- Joins a spectacle front to a folding side arm. It is the fixed half, soldered to the front.
- Datum: the hinge axis, upright. The back of the front is a plane 4 mm ahead, leaning 8° with its top forward.
- The moving half has two round eyes of 3 mm diameter, above and below a slot 1.5 mm high centred on the datum. Outboard, the eyes are squared off to meet the arm; with the arm open, these corners reach 1.7 mm ahead of the axis. The slot ends 1.7 mm behind the axis. An M1.4 screw must turn freely in this part.
- With the arm open, its inner face passes 1.7 mm outboard of the axis line at 1.9 mm ahead, and only 1.4 mm at the front's back face.
- Friction on this part's upper and lower faces holds the arm in any position.
- Loads: 210 N pulling backward when the arm is forced outward; separately, 2 N up or down at 133 mm behind the axis.
- Sweat; 6,000 a year, both sides.

Two loads matter: a straight pull and a vertical bend. The tongue is 1.48 mm high, which fills the 1.5 mm slot with just enough play to slide in, and 3 mm wide. At its root, 1.9 mm ahead of the axis, 2 N gives 2 × 135 / (3 × 1.48² / 6) = 247 MPa. This is the weak spot: soldering softens nickel silver, the usual hinge metal, to a yield of about 200 MPa, and the tongue would take a set at 2 N. The slot leaves no room for a thicker one, so the part is made of duplex stainless steel 1.4462, which yields at 450 MPa or more even when fully annealed, 1.8 times the stress. It still needs a test on a soldered piece. The pull is milder: 210 N over 2.2 mm² beside the 1.5 mm hole is 95 MPa.

Ahead of the root the part thickens to a foot 3.2 mm high, for more solder area. The foot starts 0.4 mm clear of the round of the eyes, and 0.2 mm clear of their square corners when the arm is open. It narrows to about 2.4 mm at the sole, because at the full 3 mm it would foul the open arm. The sole is cut at 8° to suit the front.

Duplex steel stands up to sweat, but it mills more slowly than nickel silver and needs a silver solder flux made for stainless steel. The heating must be kept to seconds, because minutes at red heat make this steel brittle. The part is milled from bar and drilled, without dies.

The model, in OpenSCAD:

```openscad
// Front hinge. One eye on a foot whose slanted sole gives the front its tilt.

$fn = 96;

CLEAR_D = 1.5;
BARREL_D = 3;
HINGE_Y = 4;  // behind the end piece
TILT = 8;  // tilt of the front
LUG_EYE_T = 1.48;  // fills the moving half's slot of 1.5; needs duplex steel, as soldered nickel silver would bend
LUG_SOLE_W = 2.3;
LUG_L = 4.4;
LUG_FOOT_H = 3.2;
LUG_NECK_L = 1.9;

// As wide as the barrel up to the foot, which narrows to clear the open temple.
module lug_plan() {
    circle(d = BARREL_D);
    polygon([
        [BARREL_D / 2, 0],
        [-BARREL_D / 2, 0],
        [-BARREL_D / 2, -LUG_NECK_L],
        [-LUG_SOLE_W / 2, -LUG_L],
        [LUG_SOLE_W / 2, -LUG_L],
        [BARREL_D / 2, -LUG_NECK_L],
    ]);
}

// Where the slanted sole lies at height z.
function sole_y(z) = -HINGE_Y / cos(TILT) - z * tan(TILT);

// Side view: the full-height foot, stepped down to the eye
module side() {
    rotate([90, 0, 90])
        linear_extrude(height = 2 * BARREL_D, center = true)
            polygon([
                [sole_y(-LUG_FOOT_H / 2), -LUG_FOOT_H / 2],
                [-LUG_NECK_L, -LUG_FOOT_H / 2],
                [-LUG_NECK_L, -LUG_EYE_T / 2],
                [BARREL_D, -LUG_EYE_T / 2],
                [BARREL_D, LUG_EYE_T / 2],
                [-LUG_NECK_L, LUG_EYE_T / 2],
                [-LUG_NECK_L, LUG_FOOT_H / 2],
                [sole_y(LUG_FOOT_H / 2), LUG_FOOT_H / 2],
            ]);
}

module hinge() {
    intersection() {
        linear_extrude(height = 2 * LUG_FOOT_H, center = true)
            difference() {
                lug_plan();
                circle(d = CLEAR_D);
            }
        side();
    }
}

hinge();
```
